An air-cooled diesel blows its hot air into a sheet duct that must hang from the engine's cowling. This part joins the two.

- Cowling: flat face 340 × 160 mm with an outlet of 296 × 132 mm, and M6 threads at ±160 mm across and ±50 mm up from the outlet's centre.
- Duct: rectangular, 300 × 136 mm outside, wall 1.5 mm, 336 mm long, about 3.4 kg, unsupported except by this part. It is joined for good.
- Socket screws with 10 mm heads must go in with the duct in place.
- Hot air and engine vibration.
- Yearly need: 30.

The duct hangs out 336 mm and shakes with the engine, so its end needs a stiff, flat seat. The flange is 3 mm S235, twice the duct's wall, and can be welded to it all round.

Its window is 294 × 130 mm. The duct's inside is 297 × 133 mm, so the whole wall end stands on metal with a 1.5 mm ledge inside it, and the weld can't fall through. The outlet is narrowed by only 1 mm a side.

Outside, the flange covers the cowling's 340 × 160 mm face. The four 6.6 mm holes sit beyond the duct's ends, where a 10 mm screw head still has 5 mm to the duct wall and room for a straight key. The part is laser-cut flat, then zinc plated with the duct after welding.

CAD program (CadQuery, mm):

```python
"""Duct flange."""

import cadquery as cq

SIDES = (-1, 1)  # left, right
CLEAR = {3: 3.4, 4: 4.5, 5: 5.5, 6: 6.6, 8: 9, 10: 11, 12: 13.5, 16: 17.5}
DUCT_W = 300
DUCT_H = 136
DUCT_FLANGE, DUCT_FLANGE_T, DUCT_SCREWS = (340, 160), 3, [(a * 160, b * 50) for a in SIDES for b in SIDES]


def cut_holes(body, points, d):
    """Round holes."""
    return body.cut(cq.Workplane("XZ").pushPoints(points).circle(d / 2).extrude(-DUCT_FLANGE_T))


def cut_window(body, at, w, h, r):
    window = cq.Workplane("XZ").center(*at).rect(w, h).extrude(-DUCT_FLANGE_T).edges("|Y").fillet(r)
    return body.cut(window)


flange = cq.Workplane("XZ").rect(*DUCT_FLANGE).extrude(-DUCT_FLANGE_T).edges("|Y").fillet(4)
flange = cut_window(flange, (0, 0), DUCT_W - 6, DUCT_H - 6, 3)
flange = cut_holes(flange, DUCT_SCREWS, CLEAR[6])

result = flange
```
